This part shuts the front of a 440 V, 40 A contactor's three arc chambers and keeps each pole's hot gas apart. A later add-on block must be able to slide onto it along y. We make 200,000 a year.

Datum: middle pole, mid-height, housing's front face; z forward, mm.

- Housing, x -30 to 45: chambers 16 wide at x = -20, 0, 20, with vent pockets as wide over y ±21 to ±28.9. The 4 thick walls between them reach z = 6.2 over y ±19. Pilot holes of 2.3 at (-10, 23.3) and (10, -23.3).
- Loose arc plates, 15.4 wide: y ±7 to ±19, tops at z = -5.
- Carrier, moving 6 back from rest: beam 53.4 x 9 to z = 6.2; barriers 1.2 x 15 at x = ±10 and prongs 6 x 6 at x = 0.5 and 10.5, all passing forward; tower 9.4 wide at x = 36.5 to z = 10.7, its bridge 23 long.
- Terminal guards: tabs to be trapped at z = 0, 10 wide on each pole's middle, from y = ±25.1; bodies from ±26.4.
- Window frame ahead, on a cover that pulls off for the block: z = 11.5, y -17.5 to 5.5.

A flat lid would leave a straight seam for gas to cross from pole to pole, so I lap it both ways. The housing's walls enter 4.4 mm slots in the cap, and 1.2 mm liners reach 4.8 mm back into each chamber beside them. The liners end 0.2 mm ahead of the arc plates and so keep them in.

These laps stop at y ±19.3, though. Beyond, a flat seam 4 mm wide parts the vent pockets of neighbouring poles. The cap's screws clamp it in two places, but at (10, 23) and (-10, -23) there is no screw, and with full-width end pockets the bare seam would be all that keeps the gas apart. Beside these two places the end pockets therefore stop 6.6 mm from the pole's middle and carry 1.2 mm liners over y 21.2 to 26.2 and -21.2 to -26.2, 4.8 mm back into the housing. These pass beside the guards' tabs and end 0.2 mm short of the guards' bodies, which fill the rest of the pockets. The narrower pockets leave 6.8 mm of plastic between them, which would sink in the mould, so a hollow from the front thins it to walls of about 1.5 mm.

The cap is moulded in flame-retardant, glass-filled nylon, which is stiff, since a block will hang on it. Its front wall is 1.5 mm. Holes for prongs and barriers have 0.3 mm of play all round, so the carrier's own parts nearly fill them. A hump, 13 x 29 mm, covers the signal tower.

The end walls stand over the guards' tabs by 1.2 mm. Two 2.9 mm tapping screws therefore hold cap and guards together.

For the add-on block there are two undercut tenons, 6 mm high, beyond the window frame. A guide flange behind the frame is 3.2 mm high, which leaves 0.3 mm. Two slides in the mould form their grooves.

CAD program (FreeCAD, mm):

```python
"""Cap. Here z counts from the panel: the housing's front face, z = 0 in the brief, is at z = 93."""

import math

import FreeCAD as App
import Part
from FreeCAD import Vector

DRAFT, WALL, THIN, PLAY, SLIP = 0.5, 2, 1.5, 0.3, 0.2
LEFT = -30
RIGHT = 45
POLES, PHASE_WALLS, AUX_X = (-20, 0, 20), (-10, 10), 36.5
HOUSING_Z = 93
CAP_Z = 101
GAP = 4
ARC_Y = (7, 19)
ARC_TOP = 88
NO_Z = 89
NC_Z = 60.5
LUG_T = 2
AUX_TIP_T = 0.8
AUX_BRIDGE = dict(length=23, width=6, waist=4.2, t=0.6, peg=(3, 0.35))
NO_BRIDGE_Z, NC_BRIDGE_Z = NO_Z + 2 * AUX_TIP_T + GAP, NC_Z - LUG_T - 2 * AUX_TIP_T
AUX_SPRING = (0.35, 4, 6, 10.5, 7)
CARRIER_T = 9
CARRIER_W = 53.4
TOWER_W = 9.4
BARRIER = (1.2, 15)
TOWER_Z = (NC_BRIDGE_Z - AUX_BRIDGE["t"] - AUX_SPRING[4] - THIN, NO_BRIDGE_Z + AUX_BRIDGE["t"] + AUX_SPRING[4] + THIN)
WINDOW_X = 5.5
PRONG_W = 6
PRONG_PITCH = 10
CAP_Y = 26.3
CHAMBER_W = 16
SHAFT_Y = 13
AUX_ROOM = 12
PHASE_T = POLES[2] - CHAMBER_W
LINER = 1.2
VENT_Y = (21, 26.4)  # the housing's vent pockets, as far as the guards' bodies
CAP_SCREWS = ((PHASE_WALLS[0], 23.3), (PHASE_WALLS[1], -23.3))
SMALL_BOSS = 6
RIB_T = 1.2
TENON_W, TENON_Y, TENON_H, TENON_PITCH = 4, (8, 18), 6, 18  # an add-on block slides over two tenons and a guide flange
GUIDE_W, GUIDE_Y, GUIDE_H = (10, 16), (-17, -9), 3.2


def span(width, middle=0):
    return middle - width / 2, middle + width / 2


def inset(ends, by):
    return ends[0] + by, ends[1] - by


def pad(x, y, z, along="z", angle=DRAFT):
    """A rectangular pad or pocket between three pairs of limits; it narrows by the draft angle on the way."""
    u, v, ends = {"y": (z, x, y), "z": (x, y, z)}[along]
    u, v = sorted(u), sorted(v)
    taper = abs(ends[1] - ends[0]) * math.tan(math.radians(angle))
    first, last = (u, v), (inset(u, taper), inset(v, taper))
    if ends[0] > ends[1]:
        first, last = last, first
    (u1, v1), (u2, v2) = first, last
    low, high = sorted(ends)
    # A wedge tapers along y; a third of a turn about the diagonal takes y to z
    solid = Part.makeWedge(v1[0], low, u1[0], u2[0], v2[0], v1[1], high, u1[1], u2[1], v2[1])
    return solid.rotated(Vector(0, 0, 0), Vector(1, 1, 1), 120) if along == "z" else solid


def boss(d, place, ends, angle=DRAFT):
    """A round boss or hole at a place in x and y."""
    depth = ends[1] - ends[0]
    taper = abs(depth) * math.tan(math.radians(angle))
    return Part.makeCone(d / 2, d / 2 - taper, abs(depth), Vector(place[0], place[1], ends[0]), Vector(0, 0, depth))


def tenon_grooves():
    grooves = []
    for side in (1, -1):
        x = WINDOW_X + side * TENON_PITCH / 2
        grooves.append(pad((x, x + side * TENON_W), (TENON_Y[0], CAP_Y + 1), (CAP_Z + 1, CAP_Z + TENON_H - WALL), along="y", angle=-DRAFT))
    return grooves


def guide_grooves():
    grooves = []
    for side in (1, -1):
        x = [WINDOW_X + side * w / 2 for w in (GUIDE_W[0], GUIDE_W[1] + WALL)]
        grooves.append(pad(x, (GUIDE_Y[1] + 0.5, -CAP_Y - 1), (CAP_Z + 0.5, CAP_Z + GUIDE_H - RIB_T), along="y", angle=-DRAFT))
    return grooves


width, length = inset((LEFT, RIGHT), 0.35), span(2 * CAP_Y)
tower, ceiling, grooves = span(TOWER_W + 2 * PLAY, AUX_X), CAP_Z - THIN, tenon_grooves() + guide_grooves()

cap = pad(width, length, (HOUSING_Z, CAP_Z))
blocks = [pad(inset(tower, -THIN), span(2 * (SHAFT_Y + THIN)), (CAP_Z, TOWER_Z[1] + PLAY + THIN))]
for x in span(TENON_PITCH, WINDOW_X):
    blocks.append(pad(span(TENON_W, x), TENON_Y, (CAP_Z, CAP_Z + TENON_H)))
blocks.append(pad(span(GUIDE_W[1], WINDOW_X), GUIDE_Y, (CAP_Z, CAP_Z + GUIDE_H)))
cap = cap.fuse(blocks).cut(grooves)

# Liners lap the housing's walls, reach down into each chamber and hold its arc plate
lined = CHAMBER_W - 2 * (LINER + SLIP)
pockets, liners = [], []
for x, w in (*[(x, lined) for x in POLES], (AUX_X, AUX_ROOM)):
    pockets.append(pad(span(w, x), inset(length, THIN), (HOUSING_Z, ceiling)))
for pole in POLES:
    for side in (1, -1):
        end_x = list(span(CHAMBER_W, pole))
        end_y = [side * y for y in (ARC_Y[1] + THIN, CAP_Y - THIN)]
        for i, x in enumerate(span(lined + LINER, pole)):
            liners.append(pad(span(LINER, x), [side * y for y in ARC_Y], (HOUSING_Z, ARC_TOP + SLIP)))
            # Where no screw clamps the seam, a liner laps the vent pocket too, and the lined pocket is wide enough
            if abs(x - side * PHASE_WALLS[1]) < PHASE_T:
                end_x[i] = pole
                liners.append(pad(span(LINER, x), [side * y for y in inset(VENT_Y, SLIP)], (HOUSING_Z, ARC_TOP + SLIP)))
        pockets.append(pad(end_x, end_y, (HOUSING_Z, ceiling)))
for side in (1, -1):  # hollows from the front thin the plastic between the narrower end pockets
    hollow_y = [side * y for y in (ARC_Y[1] + PLAY + THIN, CAP_Y - THIN)]
    pockets.append(pad(span(POLES[2] - lined - 2 * THIN, side * PHASE_WALLS[1]), hollow_y, (CAP_Z, HOUSING_Z + THIN)))
for x in PHASE_WALLS:
    pockets.append(pad(span(PHASE_T + 2 * SLIP, x), span(2 * (ARC_Y[1] + PLAY)), (HOUSING_Z, ceiling)))
    pockets.append(pad(span(BARRIER[0] + 2 * PLAY, x), span(BARRIER[1] + 2 * PLAY), (ceiling, CAP_Z), angle=0))
pockets.append(pad(span(CARRIER_W + 2 * PLAY), span(CARRIER_T + 2 * PLAY), (HOUSING_Z, ceiling)))
pockets.append(pad(tower, span(2 * SHAFT_Y), (ceiling, TOWER_Z[1] + PLAY)))
for x in span(PRONG_PITCH, WINDOW_X):
    pockets.append(pad(span(PRONG_W + 2 * PLAY, x), span(PRONG_W + 2 * PLAY), (ceiling, CAP_Z), angle=0))
bosses = [boss(SMALL_BOSS - SLIP, place, (ceiling, HOUSING_Z)) for place in CAP_SCREWS]
holes = [boss(3.1, place, (CAP_Z, HOUSING_Z), angle=-DRAFT) for place in CAP_SCREWS]
cap = cap.cut(pockets).fuse(liners + bosses).cut(holes)

result = cap.removeSplitter()
Part.show(result)
```
